You have the first stage of a two-stage hydraulic jack: a hollow piston with a second piston, the plunger, inside it. Datum is the sleeve's underside.

Outside, it slides 13 mm in a 60 mm bore and through a stop ring of 50 mm bore. The ring's underside is at 33 mm, with a 2.5 mm chamfer. Oil enters the bore through an undercut that reaches up to 6.2 mm. The seal is a 52×60×5 cup with a 1.5 mm backup ring.

Inside, a floor screws in from below: M44×1.5, with a 45 degree cone, its top face at 10 mm and 41.5 mm across. The plunger has a 40 mm piston and a 31.5 mm rod, with a 1.2 mm root radius where the rod meets the flange. Its flange, chamfered 1.5 mm, has its top at 25 mm and must stop after 13 mm. A 31.5×35.5×2.5 wiper seals the rod. The plunger's top is at 48.5 mm; stay below it.

Pressure is 700 bar. The stops take 198 kN outside and 88 kN inside, and the floor's thread 110 kN. Outdoor use, 3,000 a year.

The stops fix two heights: the flange's top at 20 mm and the underside of the inner lip at 38 mm. I make the sleeve in one piece of 42CrMo4, turned, hardened and tempered, ground inside and out, and blackened.

The seal groove starts at 7 mm, just above the oil undercut, so the foot below it guides in oil. Foot and rod have 0.12 mm of play. At 700 bar the wall between the 40 mm bore and the rod sees 322 MPa and swells by about 0.06 mm, which that play absorbs.

The floor's thread sits inside the foot, where the metal is thickest, and is larger than the bore, so the plunger's seal passes it. Its round relief leaves 3.9 mm under the seal groove.

Shoulder roots are rounded, 2.5 mm at the flange and 1.5 mm under the lip, each matching the chamfer that it meets. The lip is 9 mm thick, and holds a 4 mm guide with the wiper's groove above it. The top ends at 47 mm.

CAD program (FreeCAD, mm):

```python
"""Sleeve."""

import FreeCAD as App
import Part
from FreeCAD import Vector
from math import pi, radians, sin, tan

BORE_D, FLOOR_Z = 60, 11
STROKE = 13
PITCH, RELIEF_R, RELIEF_FLAT, RELIEF_OVER = 1.5, 1.5, 0.8, 0.2  # fine threads and their round reliefs
LEAD_W, LEAD_ANGLE = 0.75, 20  # lead-in for the seals; below it the seat widens at 45 degrees, with no ledge
CUP_S = 4
CUP_H = 5
BACKUP_H = 1.5
GLAND_H, GLAND_R = CUP_H + 0.5 + BACKUP_H, 0.8  # seal groove
WIPER_S = 2
WIPER_W, WIPER_GAP = 2.65, 0.75  # their groove, and the gap round the rod in which the lip stands
PAD_H = 0.5
BREAK = 0.3
LEAD_H = LEAD_W / tan(radians(LEAD_ANGLE))
SLEEVE_D, SLEEVE_TOP, SLEEVE_R = 50, 58.5, 2
SLEEVE_PLAY = 0.12  # off the shaft, with room for the sleeve to swell
SLEEVE_Z, SLEEVE_FOOT_H, SLEEVE_LAND_H, INNER_D = FLOOR_Z + PAD_H, 7, 6, 40  # the foot guides in oil and holds the floor's thread
FOOT_CHAMFER, SLEEVE_ROOT_R, LIP_ROOT_R, LIP_COVER = 3, 2.5, 1.5, 1
DISC_D, DISC_H = 44, 10.5  # M44x1.5
SLEEVE_H, SLEEVE_ROD_D = SLEEVE_TOP - SLEEVE_Z, SLEEVE_D - SLEEVE_PLAY
SLEEVE_FLANGE_H = SLEEVE_FOOT_H + GLAND_H + SLEEVE_LAND_H
LIP_WIPER_H = SLEEVE_H - LIP_COVER - WIPER_W
PLUNGER_D = 31.5
PLUNGER_FOOT_H = 4
PLUNGER_LAND_H = 4
PLUNGER_ROOT_R = 1.2
PLUNGER_Z = FLOOR_Z + DISC_H
PLUNGER_FLANGE_H = PLUNGER_FOOT_H + GLAND_H + PLUNGER_LAND_H
SEAT_H = PLUNGER_Z - SLEEVE_Z
LIP_H = SEAT_H + PLUNGER_FLANGE_H + STROKE
LIP_CHAMFER = PLUNGER_ROOT_R


def section(points):
    """Half section for a turned piece, from (diameter, height) corners; a third number rounds the corner."""
    corners = [Vector(p[0] / 2, 0, p[1]) for p in points]
    stops = []  # one point for a sharp corner; start, middle and end of the arc for a round one
    for i, (point, corner) in enumerate(zip(points, corners)):
        if len(point) == 3:
            r = point[2]
            back = (corners[i - 1] - corner).normalize()
            ahead = (corners[(i + 1) % len(corners)] - corner).normalize()
            half = back.getAngle(ahead) / 2
            middle = corner + (back + ahead).normalize() * (r / sin(half) - r)
            stops.append((corner + back * (r / tan(half)), middle, corner + ahead * (r / tan(half))))
        else:
            stops.append((corner,))
    edges = []
    for i, stop in enumerate(stops):
        edges.append(Part.LineSegment(stops[i - 1][-1], stop[0]).toShape())
        if len(stop) == 3:
            edges.append(Part.Arc(*stop).toShape())
    return Part.Face(Part.Wire(edges))


def turned(points):
    """Turned piece from the corners of its half section."""
    return section(points).revolve(Vector(0, 0, 0), Vector(0, 0, 1), 360)


def minor(d, pitch):
    """Bore for an inside thread."""
    return round(d - 1.08 * pitch, 1)


def wiper_groove(d, z):
    """From the gap above the groove down to the guide."""
    return [(d + 2 * WIPER_GAP, z + WIPER_W), (d + 2 * WIPER_S, z + WIPER_W), (d + 2 * WIPER_S, z), (d, z)]


def gland(bore, play, z):
    """Seal groove of a stage, between its foot and its stop flange."""
    land, groove = bore - play, bore - 2 * CUP_S
    return [(land, z - BREAK), (land - 2 * BREAK, z), (groove, z, GLAND_R), (groove, z + GLAND_H, GLAND_R), (land, z + GLAND_H)]


def socket(d, bore, z, way):
    """Thread relief, cone seat and seal lead-in, from the thread's core on to the bore; the thread lies on the side of z that way points to."""
    core, seat, relief = minor(d, PITCH), bore + 2 * LEAD_W, d + RELIEF_OVER
    near = z + way * (relief - seat) / 2
    far = near + way * (RELIEF_FLAT + 2 * RELIEF_R * tan(pi / 8))
    return [(core, far + way * (relief - core) / 2), (relief, far, RELIEF_R), (relief, near, RELIEF_R), (seat, z), (bore, z - way * LEAD_H)]


def thread_room(d, mouth, end):
    """Room for an inside thread with its broken edge."""
    return turned([(0, mouth), (d + 2 * BREAK, mouth), (d, mouth + BREAK * (1 if end > mouth else -1)), (d, end), (0, end)])


DISC_SOCKET = socket(DISC_D, INNER_D, SEAT_H, -1)
DISC_THREAD_END = (DISC_SOCKET[1][1] + DISC_SOCKET[2][1]) / 2

land = BORE_D - SLEEVE_PLAY
outside = [(land - 2 * FOOT_CHAMFER, 0), (land, FOOT_CHAMFER), *gland(BORE_D, SLEEVE_PLAY, SLEEVE_FOOT_H), (land, SLEEVE_FLANGE_H - BREAK),
           (land - 2 * BREAK, SLEEVE_FLANGE_H), (SLEEVE_ROD_D, SLEEVE_FLANGE_H, SLEEVE_ROOT_R), (SLEEVE_ROD_D, SLEEVE_H, SLEEVE_R)]
lip = [(PLUNGER_D + 2 * WIPER_GAP, SLEEVE_H), *wiper_groove(PLUNGER_D, LIP_WIPER_H),
       (PLUNGER_D, LIP_H + LIP_CHAMFER), (PLUNGER_D + 2 * LIP_CHAMFER, LIP_H), (INNER_D, LIP_H, LIP_ROOT_R)]
sleeve = turned([*outside, *lip, *DISC_SOCKET[::-1], (minor(DISC_D, PITCH), 0)])
sleeve = sleeve.cut(thread_room(DISC_D, 0, DISC_THREAD_END))

result = sleeve
Part.show(result)
```
